We need the rod that carries the thumb's push through a pipette's handle to its piston, and that stops at both ends of the stroke. Make it for 40,000 pipettes a year, one in each.

Take the lower end of the hollow spindle, set to 200 µL, as zero.
- The spindle has a 3.3 mm bore, and the rod goes in from below. The spindle's end is the upper stop. Calibration can raise that end by 0.6 mm into the spindle's nut, whose thread is 5.66 mm inside.
- The lower stop is the floor of a cup at −14.7. The cup is 6.6 mm inside, with a 3.5 mm hole through the floor. The stroke between the stops must be 12.7 mm.
- The piston's holder has a flat top at −24.5 when the rod is up, and a spring keeps it against the rod.
- The thumb button has a 2.96 mm socket that ends at +92.5 and grips over the last 5.7 mm.

The thumb may press with 35 N. The rod is autoclaved in place at 121 °C.

One straight rod with one collar does all of this, so I cold-head it from 3 mm wire in 304 stainless. The drawn surface slides in the spindle as it is, and only the collar, the knurl and the chamfers need forming.

- **Length:** 24.5 + 92.5 = 117 mm, from the piston's holder to the end of the button's socket.
- **Collar height:** the stops are 14.7 mm apart and the stroke is 12.7 mm, which leaves 2 mm.
- **Collar diameter:** the program's 5.4 mm is too large. It leaves 0.13 mm all round in the nut's 5.66 mm thread, but the rod can lie 0.15 mm off centre in the spindle's bore, so a raised collar can catch on the nut and stop short. It must come down to 5 mm, which leaves 0.33 mm. That clears the 6.6 mm cup too and still covers the 3.5 mm hole. On that ring 35 N gives 35/10 = 3.5 MPa. The collar then takes 2 × (5/3)² = 5.6 mm of wire, about 1.9 diameters, so it can be upset in one blow.
- **Stiffness:** over the 92.5 mm above the collar, with pinned ends, a 3 mm steel rod buckles at about 890 N.
- **Ends:** both are chamfered 0.3 mm, which helps the upper one into the spindle. That end is knurled where the button grips it, to 3.05–3.15 mm over the crests, so that it still passes the spindle's 3.3 mm bore. The program draws it plain.

The part in build123d (millimetres):

```python
"""Push rod. Z = 0 is its lower end, 24.5 mm below the spindle's end; ROOF_Z, NUT_TOP, SPINDLE_Z and ROD_Z are heights in the handle."""

from build123d import *

ROOF_Z = 45
NUT_TOP = 54
NUT_FLANGE_T = 1
NUT_L = NUT_TOP - ROOF_Z + NUT_FLANGE_T
SPINDLE_Z = NUT_TOP - NUT_L
ROD_D = 3
ROD_Z = 19.5
ROD_L = 117
COLLAR_D = 5.4
COLLAR_H = 2
COLLAR_Z = SPINDLE_Z - COLLAR_H - ROD_Z


def half_section(*points):
    """A face in XZ through (radius, height) points, to revolve."""
    return Face(Wire.make_polygon([(r, 0, z) for r, z in points]))


ROD_PROFILE = [(0, 0), (ROD_D / 2 - 0.3, 0), (ROD_D / 2, 0.3), (ROD_D / 2, COLLAR_Z), (COLLAR_D / 2, COLLAR_Z), (COLLAR_D / 2, COLLAR_Z + COLLAR_H),
               (ROD_D / 2, COLLAR_Z + COLLAR_H), (ROD_D / 2, ROD_L - 0.3), (ROD_D / 2 - 0.3, ROD_L), (0, ROD_L)]

with BuildPart() as rod:
    revolve(half_section(*ROD_PROFILE), Axis.Z)

result = rod.part
```
